Rotor shaft of a servo motor, 3,000 a year. Positions run rearward from the flange face.
- Pulley: clamps on a plain end, 32 k6, from −58 to 0, with an M10 centre thread.
- Seal lip: on 35 mm, from 1 to 8.
- Front bearing: 35 bore, 14 to 31, fitted from the front.
- Balance rings, brass: 40 bore at 46 to 50, and 36 bore at 166 to 170. They outgrow the shaft by 0.04 at rated heat.
- Rotor core: 38 bore, 50 to 166, with an inward tab 5.9 wide and 2.2 deep.
- Rear bearing: 25 bore, 192 to 207, then a 25 x 1.2 circlip.
- Encoder hub: 10 bore, 215 to 226, drawn on by an M4 screw.
- Loads: 79.7 Nm reversing, 1,500 N across at −29, 60 N along.

Each neighbour must slide on from its own end, so the steps fall both ways from a 42 mm collar: 35 and 32 forward; 40, 38, 36, 31, 25 and 10 rearward. The collar is the stop for the front bearing and the front balance ring.

The shaft is turned from C45 bar and its running seats are ground. Grinding needs 60° centres, and in a plain 90° countersink a centre would bear only on the edge at the thread. So each threaded hole has a 60° seat clear of its thread: from 10.5 to 14.9 mm across at the M10, and from 4.3 to 6.7 mm at the M4. The 10.5 and 4.3 mm bores run on to 7.5 and 3.2 mm deep, so that the centre's tip misses the thread too; 14.5 mm of M10 thread and 7.8 mm of M4 remain. Round the M4 seat, the encoder's hub has a ring 1.1 mm wide to stop against. At the front bearing the belt bends it with 1,500 N x 51.5 mm = 77 Nm, or 18 MPa, and peak torque adds 9.5 MPa of shear there and 12 MPa in the 32 mm end. Plain medium-carbon steel is ample for strength, but too soft for the seal: untreated C45 has about 200 HB, and the lip needs at least 45 HRC, about 420 HB, or it wears a groove and leaks. So the 35 mm track is induction-hardened to at least 45 HRC from 1 to 8 before it is ground, deep enough to leave at least 0.3 mm of hard skin.

Both bearing seats are k6. The balance-ring seats are 0.08 mm oversize, so they still grip after losing 0.04 mm to heat. The core's seat is 38.04 mm and knurled to take the torque. A keyway 6 wide and 2.5 deep receives the tab and sets the core's angle.

The part in CadQuery (millimetres):

```python
"""Shaft."""

import math
import cadquery as cq

LEAD_IN = 0.5
PITCH = {3: 0.5, 4: 0.7, 5: 0.8, 10: 1.5}
STACK_AT, LAMINATION_T, LAMINATIONS = 50, 0.5, 232
STACK_L = LAMINATIONS * LAMINATION_T
STACK_END_AT = STACK_AT + STACK_L
SHAFT_D, SHAFT_L = 32, 58
SHAFT_OVER = 0.01
CENTRE_TAP_L, CENTRE_DRILL_L = 22, 28
FRONT_CENTRE, REAR_CENTRE = (14.9, 10.5, 7.5), (6.7, 4.3, 3.2)  # mouth of the 60 degree seat, then width and depth of the bore that keeps a centre off the thread
FRONT_BEARING, FRONT_BEARING_AT = (35, 72, 17), 14  # 6207
REAR_BEARING, REAR_BEARING_AT = (25, 52, 15), 192  # 6205
BEARING_PRESS = 0.012
COLLAR_D, CORE_SEAT_D, CORE_PRESS, NECK_D = 42, 38, 0.04, 31  # the core's seat is knurled
COLLAR_AT = FRONT_BEARING_AT + FRONT_BEARING[2]
BALANCE_T = 4
BALANCE_BORES = (40, 36)
BALANCE_PRESS = 0.08
CORE_SEAT_AT, CORE_SEAT_END_AT = STACK_AT - BALANCE_T, STACK_END_AT + BALANCE_T + 2
KEY_W = 6
KEY_DEPTH = 2.5
CLIP_AT = REAR_BEARING_AT + REAR_BEARING[2]
CLIP_GROOVE_D = 23.9
CLIP_GROOVE_W = 1.3
STUB_AT, STUB_END_AT, STUB_D, STUB_PLAY, STUB_TAP_L, STUB_DRILL_L = 212, 226, 10, 0.02, 11, 14


def slope(length, angle):
    return length * math.tan(math.radians(angle))


def turned(*points):
    """A solid of (radius, z) corners, revolved about z."""
    return cq.Workplane("XZ").polyline(points).close().revolve(360, (0, 0), (0, 1))


def tapped(d, tap_depth, drill_depth, centre):
    """A tapped hole that runs from z = 0 toward -z, with its centre's seat and its tap drill's point."""
    core = (d - PITCH[d]) / 2
    mouth, bore, depth = centre
    return turned((0, 0), (mouth / 2, 0), (bore / 2, -slope((mouth - bore) / 2, 60)), (bore / 2, -depth), (d / 2, -depth),
                  (d / 2, -tap_depth), (core, -tap_depth), (core, -drill_depth), (0, -drill_depth - slope(core, 20)))


def shaft_steps():
    """The shaft's outside from tip to stub, as (radius, z)."""
    end, front, collar, core = (SHAFT_D + SHAFT_OVER) / 2, (FRONT_BEARING[0] + BEARING_PRESS) / 2, COLLAR_D / 2, (CORE_SEAT_D + CORE_PRESS) / 2
    neck, rear, stub = NECK_D / 2, (REAR_BEARING[0] + BEARING_PRESS) / 2, (STUB_D - STUB_PLAY) / 2
    front_ring, rear_ring = [(bore + BALANCE_PRESS) / 2 for bore in BALANCE_BORES]
    return [(end - 1, -SHAFT_L), (end, 1 - SHAFT_L), (end, 0), (front - 0.5, 0), (front, 1.5), (front, COLLAR_AT), (collar - LEAD_IN, COLLAR_AT), (collar, COLLAR_AT + LEAD_IN),
            (collar, CORE_SEAT_AT), (front_ring, CORE_SEAT_AT), (front_ring, STACK_AT - LEAD_IN), (front_ring - LEAD_IN, STACK_AT), (core, STACK_AT), (core, STACK_END_AT - 1), (core - 0.3, STACK_END_AT),
            (rear_ring, STACK_END_AT), (rear_ring, CORE_SEAT_END_AT - 1.5), (rear_ring - 0.5, CORE_SEAT_END_AT), (neck, CORE_SEAT_END_AT), (neck, REAR_BEARING_AT - LEAD_IN),
            (neck - LEAD_IN, REAR_BEARING_AT), (rear, REAR_BEARING_AT), (rear, STUB_AT - 1.5), (rear - 0.5, STUB_AT), (stub, STUB_AT), (stub, STUB_END_AT - LEAD_IN), (stub - LEAD_IN, STUB_END_AT)]


# The seal's track, from 1 to 8, is induction-hardened to at least 45 HRC and then ground
shaft = turned((0, -SHAFT_L), *shaft_steps(), (0, STUB_END_AT))
shaft = shaft.cut(turned((CLIP_GROOVE_D / 2, CLIP_AT), (NECK_D / 2, CLIP_AT), (NECK_D / 2, CLIP_AT + CLIP_GROOVE_W), (CLIP_GROOVE_D / 2, CLIP_AT + CLIP_GROOVE_W)))
shaft = shaft.cut(tapped(10, CENTRE_TAP_L, CENTRE_DRILL_L, FRONT_CENTRE).rotate((0, 0, 0), (1, 0, 0), 180).translate((0, 0, -SHAFT_L)))
shaft = shaft.cut(tapped(4, STUB_TAP_L, STUB_DRILL_L, REAR_CENTRE).translate((0, 0, STUB_END_AT)))

# The keyway that clocks the laminations
start, end = STACK_AT - KEY_W / 2, CORE_SEAT_END_AT + KEY_W / 2
keyway = (
    cq.Workplane("YZ")
    .workplane(offset=CORE_SEAT_D / 2 - KEY_DEPTH)
    .center(0, (start + end) / 2)
    .slot2D(end - start, KEY_W, 90)
    .extrude(KEY_DEPTH + 2)
)

result = shaft.cut(keyway)
```
